Please design the underside plate of a 0.53 kg quadcopter. It clamps the four arms, up to 22 mm wide, from below and meets the ground first.

From the centre between the motors, x toward the nose, M3 arm bolts pass at (45.7, 29.6), (56.1, 25.9) and (45.9, 14.1), mirrored into all four quarters. Their nuts or heads stand on the outer face.

Another plate lies 3 mm above. M3 screws with 5.7 mm heads are driven into it from below, through this plate, at (79, ±19.5), (0, ±30), (-80, ±15), (36.7, ±21.6), (85.8, ±18.7), and on 30.5 and 45 mm squares about the centre.

Owners strap gear on with 20 mm straps, 1.5 mm thick. A landing on a stone can put 28 N mid-plate, between arm bolts 92 mm apart. Wires run in the gap. Length is limited to 205 mm. 3,000 a year; expect wet grass.

The stone sets the thickness. In 1.5 mm glass-epoxy sheet, about 40 mm of width is left at the middle, so 28 N on a 92 mm span gives 644 / 15.2 = 42 MPa. The plate bends about 2 mm, inside the 3 mm gap, though a wire lying there could be pinched.

The sheet is drilled and routed. Eighteen 6 mm holes pass the screw heads and the key, so those screws clamp only the plate above and don't draw the two together. These holes cost edge width: 1 mm of rim is left at the middle ears, and 0.85 mm of web between the two holes near each front corner. No screw bears there, but a hard knock may chip them.

Fourteen slots of 21 x 2.7 mm take straps or ties. Only those at x = -74 and 0 pass a full 20 mm strap; arm roots partly cover the others. Three hexagonal windows on the centreline save weight.

The part in build123d (millimetres):

```python
"""Belly plate, lying upside down: +x is the nose, and the outer face, the belly, is on top."""

from math import cos, radians, sin, tan
from build123d import *

PLATE_T = 1.5
BOLT_HOLE = 3.2
ACCESS_HOLE = 6  # passes an M3 button head and its key
CORNER_R = 1.2  # windows, for a 2 mm cutter
MOTOR_X, MOTOR_Y = 75, 94
ARM_SWEEP = 20
OUTER_BOLT = (-70.5, 5.5)
INNER_BOLT_X = -85
REAR_POST, MID_POST, FRONT_POST = (-80, 15), (0, 30), (79, 19.5)
LOWER_EAR = (6, 34)
LOWER_WAIST = (20, 26.7)
LOWER_SHOULDER = (43, 36.2)
LOWER_KNEE = (67.5, 26.4)
LOWER_CORNER = (90.3, 23.2)
LOWER_END = 92.5
LOWER_EAR_R, LOWER_SHOULDER_R, LOWER_KNEE_R, LOWER_CORNER_R = 2, 2, 30, 4
BOARD_SQUARES = (30.5, 45)  # flight-controller standards, M3
SPARE_POSTS = [(36.7, 21.6), (85.8, 18.7)]
SLOT_L, SLOT_W = 21, 2.7
BELLY_SLOTS = [(-74, 6.4), (-62.5, 15), (-39.5, 19.5), (-31, 11.3), (0, 19.5), (31, 13.2), (61.7, 13.2)]
BELLY_WINDOW_W = 10
BELLY_WINDOWS = [(-29, 23), (0, 23), (23.2, 12)]  # x, length over the points


def both_sides(*points):
    return [(x, side * y) for x, y in points for side in (1, -1)]


def on_arm(end, side, x, y):
    """Where a point of an arm lies in the frame; end is 1 at the nose, side is 1 at +y."""
    s, c = sin(radians(ARM_SWEEP)), cos(radians(ARM_SWEEP))
    return end * (MOTOR_X + x * s + y * c), side * (MOTOR_Y + x * c - y * s)


CORNERS = [(1, 1), (1, -1), (-1, -1), (-1, 1)]
POSTS = both_sides(FRONT_POST, MID_POST, REAR_POST)
OUTER_BOLTS = [on_arm(*corner, *bolt) for corner in CORNERS for bolt in both_sides(OUTER_BOLT)]
INNER_BOLTS = [on_arm(*corner, INNER_BOLT_X, 0) for corner in CORNERS]
BOLTS_UP = OUTER_BOLTS + INNER_BOLTS[2:]  # nut on the belly
BOLTS_DOWN = INNER_BOLTS[:2]  # head on the belly
BOARD_HOLES = [(end * square / 2, side * square / 2) for square in BOARD_SQUARES for end, side in CORNERS]


def round_corners(sketch, radius, points):
    """Fillets the corners of a sketch that lie at these points."""
    fillet([v for v in sketch.vertices() if any((Vector(v) - Vector(p)).length < 0.01 for p in points)], radius)


def window(corners):
    with BuildSketch() as sketch:
        with BuildLine():
            Polyline(corners, close=True)
        make_face()
        fillet(sketch.vertices(), CORNER_R)
    return sketch.sketch


def hexagon_window(length, width):
    """A hexagon with corners of 120 degrees, drawn out along x."""
    flat = length / 2 - width / 2 * tan(radians(30))
    return window([(length / 2, 0), (flat, width / 2), (-flat, width / 2), (-length / 2, 0), (-flat, -width / 2), (flat, -width / 2)])


def lower_outline():
    with BuildSketch() as sketch:
        with BuildLine():
            Line((0, LOWER_EAR[1]), LOWER_EAR)
            TangentArc(LOWER_WAIST, LOWER_EAR, tangent=(-1, 0))
            TangentArc(LOWER_WAIST, LOWER_SHOULDER, tangent=(1, 0))
            Polyline(LOWER_SHOULDER, LOWER_KNEE, LOWER_CORNER)
            TangentArc((LOWER_END, 0), LOWER_CORNER, tangent=(0, 1))
            Polyline((LOWER_END, 0), (0, 0), (0, LOWER_EAR[1]))
        make_face()
        round_corners(sketch, LOWER_EAR_R, [LOWER_EAR])
        round_corners(sketch, LOWER_SHOULDER_R, [LOWER_SHOULDER])
        round_corners(sketch, LOWER_KNEE_R, [LOWER_KNEE])
        round_corners(sketch, LOWER_CORNER_R, [LOWER_CORNER])
        mirror(about=Plane.XZ)
        mirror(about=Plane.YZ)
    return sketch.sketch


outline = lower_outline()
windows = [Pos(x, 0) * hexagon_window(length, BELLY_WINDOW_W) for x, length in BELLY_WINDOWS]
with BuildPart() as plate:
    with BuildSketch():
        add(outline)
        add(windows, mode=Mode.SUBTRACT)
        with Locations(both_sides(*BELLY_SLOTS)):
            SlotOverall(SLOT_L, SLOT_W, mode=Mode.SUBTRACT)
    extrude(amount=PLATE_T)
    with Locations(BOLTS_UP + BOLTS_DOWN):
        Hole(BOLT_HOLE / 2)
    with Locations(POSTS + BOARD_HOLES + both_sides(*SPARE_POSTS)):
        Hole(ACCESS_HOLE / 2)

result = plate.part
```
